- Raises and lowers a steering column: a motor on the tilting part turns it, and a nut on the fixed part climbs it.
- Heights are above the motor's face.
- Motor: hollow output shaft, 16 outside, with a hexagonal hole 7.1 across flats and 20 deep, open below. 150 rpm, 1.2 N m.
- Nut: 12 high. Its middle moves between 19.3 and 40.3, with at least 6 free above the motor's face.
- Lower end stop: an M5 screw in the tip carries an 11.8 mm flange. It must land on a recess floor 2.5 above the nut's middle, when the nut is highest.
- Speed: 5 mm/s along the screw.
- Load: 1.4 kN either way from the wheel, and an estimated 4.3 kN if the motor stalls on a stop. The setting must hold without current.
- Greased, in the cabin; 25,000 a year.

At 150 rpm, 5 mm/s means a 2 mm lead. On a 10 mm trapezoidal thread that is an angle of 4°, so the greased thread holds the load by itself. In a stall on the lower stop the tip's 7.5 mm root, hollowed by the M5 thread, sees at most 4,300 / 24.5 = 175 MPa.

The stop fixes the length: 40.3 + 2.5 = 42.8 mm above the motor's face. The tip is tapped M5 with a small countersink, so the flange lands in line with the screw and a stalled motor does not twist the column.

Below, a 7 mm hexagon carries the torque in the motor's hollow shaft. A collar, 14 x 3 mm, sits on the shaft's upper end, and an M6 tail takes a washer and lock nut below. The hollow shaft is clamped between them, so load either way passes without play. At 4.3 kN the tail's 20 mm² sees 215 MPa besides its preload.

It is cold headed from 23MnB4 and thread-rolled. The tip is tapped before hardening, and a phosphate coat holds the grease.

CAD program (CadQuery, mm):

```python
"""Height screw."""

from math import cos, radians, sin, tan
import cadquery as cq

PITCH = {5: 0.8, 6: 1, 8: 1.25, 10: 2, 18: 1.5, 20: 1}
TILT = (-6.75, 1)
PIVOT = (25, 19)  # x, z
STOP_SHANK = 6
STOP_SINK = 5.8
NUT_RECESS = (12.4, 3.5)  # in the height nut's top: the stop screw's flange lands here when the wheel is lowest
HEIGHT_NUT = (-132, -45.5, -19)
NUT_BODY = (16, 12, 14)
LEAD_D = 10
HUB_LENGTH = 20
HUB_FLATS = 7
COLLAR = (14, 3)
TAIL = 11
HOUSING_Z = (-36, 29.5)
BASE_T = 5
BASE_Z = HOUSING_Z[0] - BASE_T


def spun(points):
    """A round body about z from (radius, z) corners."""
    return cq.Workplane("XZ").polyline(points).close().revolve(360, (0, 0, 0), (0, 1, 0))


def tapped(d, depth):
    """A blind tapped hole, going down from z = 0."""
    r, deep = (d - PITCH[d]) / 2, depth + 3 * PITCH[d]
    return spun([(0, 0), (d / 2, 0), (d / 2, -depth), (r, -depth), (r, -deep), (0, -deep - r * tan(radians(20)))])


def lead_screw(length):
    """The collar's face lies on z = 0 and the lead thread points up."""
    thread = [(r, COLLAR[1] - z) for r, z in rolled(LEAD_D, length - COLLAR[1])[::-1]]
    tail = [(r, z + 2 - HUB_LENGTH) for r, z in rolled(6, TAIL + 2)]
    body = spun([*thread, (COLLAR[0] / 2, COLLAR[1]), (COLLAR[0] / 2, 0), (tail[0][0], 0), *tail[1:]])
    # the collar's two rims
    body = body.edges(cq.selectors.RadiusNthSelector(-1)).fillet(0.5)
    hub = cq.Workplane("XY").polygon(6, HUB_FLATS / cos(radians(30))).extrude(2 - HUB_LENGTH)
    return body.union(hub)


def climb(angle):
    """How far the height nut moves up its screw when the wheel is raised by an angle."""
    arm, drop, a = PIVOT[0] - HEIGHT_NUT[0], HEIGHT_NUT[2] - PIVOT[1], radians(angle)
    return (drop - arm * sin(a)) / cos(a) - drop


HEIGHT_LENGTH = round(HEIGHT_NUT[2] + NUT_BODY[1] / 2 - NUT_RECESS[1] + climb(TILT[0]) - BASE_Z, 2)
STOP_THREAD = STOP_SHANK + 1.5


def shank(d, length):
    end = 0.6 * PITCH[d]
    return [(d / 2, 0), (d / 2, end - length), (d / 2 - end, -length), (0, -length)]


def rolled(d, length):
    """A shank with a rolled thread, from under a head at z = 0 to its tip."""
    neck = (d - 0.65 * PITCH[d]) / 2
    return [(neck, 0), (neck, -PITCH[d]), (d / 2, -PITCH[d]), *shank(d, length)[1:]]


sink = spun([(0, 0), (STOP_SINK / 2, 0), (0, -STOP_SINK / 2)])

result = (
    lead_screw(HEIGHT_LENGTH)
    .cut(tapped(5, STOP_THREAD).translate((0, 0, HEIGHT_LENGTH)))
    .cut(sink.translate((0, 0, HEIGHT_LENGTH)))
)
```
